Needed: the belly of a small folding quadcopter, 200,000 a year. It carries battery and cameras. Datum: craft centre, z from the ground, nose toward -y, mm.
- Battery drawer, 23.4 wide and 9.9 high, slides in from the tail (y 37.6) to y -12, underside at z 5.6. It must be held down all the way. Its latch catch, 10 wide and 1 deep, faces the tail at y -1.5; a thumb pad runs on to y -9.8 and is pressed from below.
- Upper shell: joins at z 15.7, dropping to z 11 between y -16 and 17. Four 3.3 posts end at z 15.2, at (±23.3, -28) and (±21.4, 27.7), and take 1.4 x 6 screws.
- Downward camera: 7 square, barrel 6.6 x 2.5, at (0, -22.3).
- Video board: 24 x 17, 1 W, above that camera, underside at z 11.
- Front camera's yoke: plate 24 x 1.5, front face at y -34.1; two arms 1.6 thick pass forward from x ±9. Between them the camera's tilt stops, 11.4 wide overall, rest on the front wall at z 7.4.
- Belly at least 3 above the ground.

The drawer sets the layout. Two guide walls stand 23.8 mm apart, 0.2 mm clear on each side. Two pairs of rails reach 1.5 mm inward over the drawer, with ramps toward the tail so that it finds its way under them.

Rails are undercuts, which would normally need slides. I open a window in the belly beneath each one, so that the lower mould half reaches up and forms its underside. The ABS moulding then needs no slide at all. Walls are 1.2 mm.

A 13 x 12 mm window takes the latch: its rear edge holds the catch, and a thumb reaches the pad through it. At each pivot a 0.5 mm deep socket centres the post's end, and the screw head seats 1.2 mm below it, which leaves 4.8 mm of screw in the post.

Ribs make a slot for the yoke and ledges for the video board, and four 9 x 1.2 mm vents lie under that board. The belly sits at z 4.3.

The model, in CadQuery:

```python
"""Lower shell."""

from math import asin, radians, sin, tan
import cadquery as cq

WALL, CASE_WALL = 1, 1.2  # of upper shell and nose; of belly, arms, turret, camera and battery
DRAFT, RIB_DRAFT = 1, 0.6
PLAY = 0.1
SLIP = 2 * PLAY  # on the diameter of what is only put in or glued
FAR = 70  # beyond the craft
CLEAR_D = 1.6
BELLY_Z = 4.3
SEAM_Z = 11
SHELF_Z = 15.7
CREASE_Z = 23.4
FLOOR_Z = BELLY_Z + CASE_WALL
BELLY_R = 1.5
WAIST = 15.8
SIDE_PLAN = ((19.9, -42, 0), (19.7, -33.5, 12), (WAIST, -18, 30), (WAIST, 34.2, 5.5)), 37.3
SKIRT_FRONT, SKIRT_REAR = -16, 17  # between these the upper shell reaches down to the seam
NOSE_SEAM_Y = -34.3
FRONT_Y = NOSE_SEAM_Y - PLAY - WALL  # front of the lower shell
FRONT_CORNER_R = 3.5
FRONT_HINGE = (23.3, -28, -30, 113)
REAR_HINGE = (21.4, 27.7, 31, -120)
EAR_R = 6.05
EAR_LENGTH = 13
EAR_BOTTOM = 12.3
POST_D = 3.3
POST_SOCKET = 0.5
PIVOT_SEAT_Z = SHELF_Z - POST_SOCKET - CASE_WALL
HUB_BORE = 3.5
PIVOT_Z = 11.5
TILT_RANGE = 60
MODULE_W, MODULE_T, MODULE_BARREL_D, MODULE_BARREL_L = 7, 2.6, 6.6, 2.5
TAB_X, TAB_W, TAB_T, TAB_R = 4.6, 2.2, CASE_WALL, 7.2  # two tabs limit the tilt, and the flex passes between them
CHIN_Z = SHELF_Z + PLAY / 2
TAB_ANGLE = radians(TILT_RANGE) - asin((CHIN_Z - PIVOT_Z) / TAB_R)  # below the level when the camera looks ahead; at full tilt it meets the chin
TAB_Z = -TAB_R * sin(TAB_ANGLE)
TAB_STOP_Z = PIVOT_Z + TAB_Z - TAB_T
YOKE_X = 9
YOKE_ARM_T = 1.6
YOKE_BOSS_D = 6
YOKE_HALF, YOKE_Y, YOKE_T, YOKE_GAP = 12, FRONT_Y + CASE_WALL + 0.12, 1.5, 0.05  # its plate is cemented in a slot behind the front wall
YOKE_NOTCH = 2 * TAB_X + TAB_W + 0.8
PACK_W = 23.4
PACK_FRONT = -12
PACK_REAR = 37.6
PACK_H = 9.9
PACK_Z = FLOOR_Z + PLAY
PACK_PLAY = 0.2
PACK_TOP = PACK_Z + PACK_H
LATCH_CATCH = -1.5
LATCH_WINDOW = (13, 12)
LATCH_PLAY = 0.3
GUIDE_TOP, RAILS, RAIL_REACH, RAIL_RAMP = 9, ((-7, -3), (17, 32)), 1.5, (2.5, 0.6)  # from y to y; each has a ramp toward the tail
BOARD_T = 0.8
VIDEO_W, VIDEO_L, VIDEO_Y, VIDEO_Z = 24, 17, -22.3, 11
VENT_X, VENT_L, VENT_W = (6.5, 9), 9, 1.2


def lean(height, angle=DRAFT):
    return abs(height) * tan(radians(angle))


def drafted(plan, z0, z1, angle=DRAFT):
    """The plan at z0, drawn to z1 and narrowing by the draft."""
    solid = plan.extrude(abs(z1 - z0), taper=angle)
    if z1 < z0:
        solid = solid.mirror("XY")
    return solid.translate((0, 0, z0))


def boss(at, d, z0, z1, angle=DRAFT):
    """A round boss or core pin, d across at z0."""
    height = abs(z1 - z0)
    base, up = cq.Vector(*at, z0), cq.Vector(0, 0, 1 if z1 > z0 else -1)
    if not angle:
        return cq.Workplane(obj=cq.Solid.makeCylinder(d / 2, height, base, up))
    return cq.Workplane(obj=cq.Solid.makeCone(d / 2, d / 2 - lean(height, angle), height, base, up))


def rib(x0, x1, y0, y1, z0, z1, angle=RIB_DRAFT):
    """A rib or steel blade that has these sides at its tip z1 and thickens toward z0."""
    grow = 2 * lean(z1 - z0, angle)
    root = (
        cq.Workplane("XY")
        .center((x0 + x1) / 2, (y0 + y1) / 2)
        .rect(abs(x1 - x0) + grow, abs(y1 - y0) + grow)
    )
    return drafted(root, z0, z1, angle)


def both(shape):
    """The shape and its mirror image on the right side."""
    return shape.mirror("YZ", union=True)


def outline(plan, inset):
    """A plan of the fuselage: straight flanks, rounded corners and a bowed tail."""
    half, tail = plan
    left = [(x, y, 0) for x, y, _ in half]
    right = [(-x, y, 0) for x, y, _ in half]
    sides = cq.Wire.makePolygon([cq.Vector(*p) for p in right[::-1] + left])
    bow = cq.Edge.makeThreePointArc(cq.Vector(*left[-1]), cq.Vector(0, tail, 0), cq.Vector(*right[-1]))
    face = cq.Face.makeFromWires(cq.Wire.assembleEdges([*sides.Edges(), bow]))
    for _, y, radius in half:
        if radius:
            face = face.fillet2D(radius, [v for v in face.Vertices() if abs(v.Y - y) < 0.01])
    wires = face.outerWire().offset2D(-inset, "intersection")
    return cq.Workplane("XY").newObject(wires).toPending()


def tub(inset=0.0):
    """The lower fuselage."""
    half, tail = SIDE_PLAN
    plan = ((WAIST, FRONT_Y + lean(CREASE_Z - SHELF_Z), FRONT_CORNER_R), half[-1]), tail
    top = SHELF_Z + (1 if inset else 0)
    return (
        drafted(outline(plan, inset - lean(CREASE_Z - SHELF_Z) - lean(top - SHELF_Z)), top, BELLY_Z + inset)
        .faces("<Z")
        .edges()
        .fillet(BELLY_R - inset)
    )


def below_seam():
    """All that lies under the stepped seam between the two shells."""
    slant = lean(SHELF_Z - SEAM_Z, 8)
    return (
        cq.Workplane("YZ")
        .polyline([(-FAR, -FAR), (FAR, -FAR), (FAR, SHELF_Z), (SKIRT_REAR, SHELF_Z), (SKIRT_REAR - slant, SEAM_Z),
                   (SKIRT_FRONT + slant, SEAM_Z), (SKIRT_FRONT, SHELF_Z), (-FAR, SHELF_Z)])
        .close()
        .extrude(FAR, both=True)
    )


def on_hinge(shape, hinge):
    """The shape in the frame of an open arm: x runs out along it."""
    return shape.rotate((0, 0, 0), (0, 0, 1), hinge[2]).translate((hinge[0], hinge[1], 0))


def ear_plan(inset=0.0):
    d = 2 * (EAR_R - inset)
    return cq.Workplane("XY").center(-EAR_LENGTH / 2, 0).slot2D(EAR_LENGTH + d, d)


def lower_shell_notches():
    """The ways through the lower shell's end walls: battery, yoke arms, and the camera's tabs and flex."""
    top, wall_y = SHELF_Z + 1, (FRONT_Y - 2, FRONT_Y + CASE_WALL + 0.3)
    bay = PACK_W / 2 + PACK_PLAY
    return [rib(-bay, bay, PACK_REAR - 5, PACK_REAR + 2, top, FLOOR_Z),
            rib(-YOKE_NOTCH / 2, YOKE_NOTCH / 2, *wall_y, top, TAB_STOP_Z),
            both(rib(YOKE_X - PLAY, YOKE_X + YOKE_ARM_T + PLAY, *wall_y, top, PIVOT_Z - YOKE_BOSS_D / 2))]


def rail_windows():
    """The cavity reaches up through the belly to form the underside of each of the battery's rails, with its ramp."""
    bay, z, (run, rise) = PACK_W / 2 + PACK_PLAY, PACK_TOP + PLAY, RAIL_RAMP
    windows = []
    for start, end in RAILS:
        window = (
            cq.Workplane("YZ")
            .polyline([(start - 1, 0), (end + run, 0), (end + run, z + 2 * rise), (end - run, z), (start - 1, z)])
            .close()
            .extrude(WAIST)
            .intersect(rib(bay - RAIL_REACH - 0.2, bay, start - 0.2, end + 0.2, BELLY_Z - 1, z + WALL))
        )
        windows.append(both(window))
    return windows


bay, plate = PACK_W / 2 + PACK_PLAY, SHELF_Z - CASE_WALL
rail_z = PACK_TOP + PLAY

# closes the flare behind each lamp
shelf = drafted(outline(SIDE_PLAN, -lean(CREASE_Z - SHELF_Z)), SHELF_Z, plate).intersect(
    rib(YOKE_HALF, FAR, FRONT_Y + PLAY, FRONT_HINGE[1], SHELF_Z, SEAM_Z, 0)
)

ear = (
    drafted(ear_plan(), SHELF_Z, EAR_BOTTOM)
    .faces("<Z")
    .edges()
    .fillet(0.3)
    .cut(drafted(ear_plan(CASE_WALL + PLAY / 2), EAR_BOTTOM, plate))
    .union(boss((0, 0), HUB_BORE + 2 * WALL, plate, PIVOT_SEAT_Z))
    .cut(boss((0, 0), POST_D + PLAY, SHELF_Z, SHELF_Z - POST_SOCKET, 0))
    .cut(boss((0, 0), CLEAR_D, SHELF_Z, EAR_BOTTOM, 0))
)

room = (
    tub(CASE_WALL)
    .cut(both(rib(bay, bay + CASE_WALL - PLAY / 2, PACK_FRONT - CASE_WALL, PACK_REAR - WALL / 2, BELLY_Z, GUIDE_TOP)))
    .cut(both(rib(LATCH_WINDOW[0] / 2 + WALL, bay + WALL / 2, PACK_FRONT - CASE_WALL, PACK_FRONT, BELLY_Z, GUIDE_TOP - 0.4)))
)
# ledges for the video board, and the ribs that make a slot for the yoke
edge, across = VIDEO_W / 2, (VIDEO_Y - CASE_WALL / 2, VIDEO_Y + CASE_WALL / 2)
behind_yoke = YOKE_Y + YOKE_T + YOKE_GAP
room = (
    room
    .cut(both(rib(edge - CASE_WALL - PLAY, edge - PLAY, VIDEO_Y - VIDEO_L / 2 + 1, VIDEO_Y + VIDEO_L / 2 - 1, BELLY_Z, VIDEO_Z)))
    .cut(both(rib(edge + PLAY, WAIST, *across, BELLY_Z, VIDEO_Z + BOARD_T)))
    .cut(both(rib(edge - WALL, WAIST, *across, BELLY_Z, VIDEO_Z - PLAY, DRAFT)))
    .cut(both(rib(YOKE_X, WAIST, behind_yoke, behind_yoke + CASE_WALL, BELLY_Z, PIVOT_Z + 2)))
)
# the downward camera's seat; two ribs set its holder square to the craft
seat, flat = BELLY_Z + MODULE_BARREL_L, (MODULE_W + PLAY) / 2
room = (
    room
    .cut(boss((0, VIDEO_Y), MODULE_BARREL_D + SLIP + 2 * CASE_WALL, BELLY_Z, seat))
    .cut(both(rib(flat, flat + CASE_WALL, VIDEO_Y - flat, VIDEO_Y + flat, BELLY_Z, seat + MODULE_T / 2)))
)

shell = (
    tub()
    .union(both(shelf))
    .union(both(on_hinge(ear, FRONT_HINGE)))
    .union(both(on_hinge(ear, REAR_HINGE)))
    .cut(room)
    .intersect(below_seam())
)
# rails hold the battery down from the mouth on, and keep the rear motors' leads out of its bay
for start, end in RAILS:
    shell = (
        shell
        .union(both(rib(bay - PLAY, bay + CASE_WALL, start, end, FLOOR_Z - PLAY, rail_z + CASE_WALL)))
        .union(both(rib(bay - RAIL_REACH, bay + WALL / 2, start + PLAY, end - PLAY, rail_z, rail_z + CASE_WALL, 0)))
    )
for opening in lower_shell_notches() + rail_windows():
    shell = shell.cut(opening)

# belly: downward camera, vents under the video board and the latch window
camera_hole = (
    cq.Workplane("XY", origin=(0, VIDEO_Y, BELLY_Z))
    .circle((MODULE_BARREL_D + SLIP) / 2)
    .extrude(MODULE_BARREL_L)
)
vents = (
    cq.Workplane("XY", origin=(0, VIDEO_Y, BELLY_Z))
    .pushPoints([(side * x, 0) for x in VENT_X for side in (1, -1)])
    .slot2D(VENT_L, VENT_W, 90)
    .extrude(MODULE_BARREL_L)
)
latch_window = (
    cq.Workplane("XY", origin=(0, LATCH_CATCH + LATCH_PLAY - LATCH_WINDOW[1] / 2, BELLY_Z))
    .rect(*LATCH_WINDOW)
    .extrude(MODULE_BARREL_L)
    .edges("|Z")
    .fillet(1.2)
)

result = shell.cut(camera_hole).cut(vents).cut(latch_window)
```
